An elastic link that opens a child's finger is buttoned to a soft sheet on the back of the hand, and this part is its anchor. The link's tab is 1.6 mm thick and 7 mm wide, with a buttonhole for a 2.4 mm post that stretches to pass a head of up to about 4.5 mm. The sheet is rubber, 0.6 mm thick, with a round opening of 4 mm. In a clenched fist the link pulls toward the fingertip with 22 N, nearly parallel to the sheet, and it should pull as close to the sheet as it can. A helper buttons and unbuttons it at each wearing; 120 a year.

The pull is modest, but it acts on a sheet that cannot resist tipping, so the height of the post and the length of the foot matter most. I sinter the stud in PA12, in one piece with its foot.

The neck ends flush with the sheet's outer face, so the link's middle is only 1 mm above it. The 2.4 mm post then sees 22 N x 1 mm / 1.36 mm³ = 16 MPa. The tab has 2 mm of room under a 4.2 mm head, whose upper half is a cone that leads the buttonhole on.

Under the sheet lies a foot of 9 x 18.2 mm, 1.2 mm thick, with 15 mm of it behind the post. The pull tips the stud forward and so presses this tail up against the sheet, instead of peeling it off. Bonded over about 143 mm², it carries 0.15 MPa in shear.

The model, in FreeCAD:

```python
"""Link stud. Its neck ends flush with the sheet, so that the link's tab pulls as low as it can."""

import math
import FreeCAD as App
import Part
from FreeCAD import Vector

PLAY = 0.2
SHEET = 0.6
STUD_FOOT = {"tail": 15, "thickness": 1.2, "dish": 0.2}  # the tail keeps the fitting upright under its load; the dish follows the arm's curve
FOOT_WIDTH, FOOT_AHEAD, FOOT_CORNER, FOOT_EDGE = 9, 3.2, 3, 0.4
STUD_NECK = 4  # in the sheet
STUD, STUD_HEAD, STUD_HEAD_HEIGHT = 2.4, 4.2, 1.2
LINK = 1.6


def foot_outline(shape):
    """From the middle of the stud, with the tail toward -y."""
    x, front, back = FOOT_WIDTH / 2, FOOT_AHEAD, -shape["tail"]
    r = FOOT_CORNER
    m = r * (1 - math.sqrt(0.5))  # from the sides to the middle of a corner's arc
    edges = [
        Part.LineSegment(Vector(-x + r, back, 0), Vector(x - r, back, 0)),
        Part.Arc(Vector(x - r, back, 0), Vector(x - m, back + m, 0), Vector(x, back + r, 0)),
        Part.LineSegment(Vector(x, back + r, 0), Vector(x, front - r, 0)),
        Part.Arc(Vector(x, front - r, 0), Vector(x - m, front - m, 0), Vector(x - r, front, 0)),
        Part.LineSegment(Vector(x - r, front, 0), Vector(-x + r, front, 0)),
        Part.Arc(Vector(-x + r, front, 0), Vector(-x + m, front - m, 0), Vector(-x, front - r, 0)),
        Part.LineSegment(Vector(-x, front - r, 0), Vector(-x, back + r, 0)),
        Part.Arc(Vector(-x, back + r, 0), Vector(-x + m, back + m, 0), Vector(-x + r, back, 0)),
    ]
    return Part.Face(Part.Wire([e.toShape() for e in edges]))


def foot(shape):
    """The stud's foot, under the sheet whose outer face is z = 0; it is flat and has a round rim toward the skin."""
    outline = foot_outline(shape).translated(Vector(0, 0, -SHEET))
    part = outline.extrude(Vector(0, 0, -shape["thickness"]))
    bottom = -SHEET - shape["thickness"]
    part = part.makeFillet(FOOT_EDGE, [e for e in part.Edges if abs(e.CenterOfMass.z - bottom) < 1e-4])
    if shape["dish"]:
        radius = (FOOT_WIDTH / 2) ** 2 / (2 * shape["dish"])
        length = 3 * shape["tail"]
        part = part.common(Part.makeCylinder(radius, length, Vector(0, -length / 2, -SHEET - radius), Vector(0, 1, 0)))
    return part


def button(seat, seat_height, post, head):
    """A seat that ends at seat_height, a post for a link's tab, and a head with a lead-in; along z."""
    under = seat_height + LINK + 2 * PLAY
    points = [(0, 0), (seat / 2, 0), (seat / 2, seat_height - PLAY), (seat / 2 - 2 * PLAY, seat_height), (post / 2, seat_height), (post / 2, under), (head / 2, under),
              (head / 2, under + STUD_HEAD_HEIGHT / 2), (post / 2, under + STUD_HEAD_HEIGHT), (0, under + STUD_HEAD_HEIGHT), (0, 0)]
    profile = Part.Face(Part.makePolygon([Vector(x, 0, z) for x, z in points]))
    return profile.revolve(Vector(0, 0, 0), Vector(0, 0, 1), 360)


sunk = SHEET + STUD_FOOT["thickness"] / 2
stud = button(STUD_NECK, sunk, STUD, STUD_HEAD).translated(Vector(0, 0, -sunk))

result = stud.fuse(foot(STUD_FOOT)).removeSplitter()
Part.show(result)
```
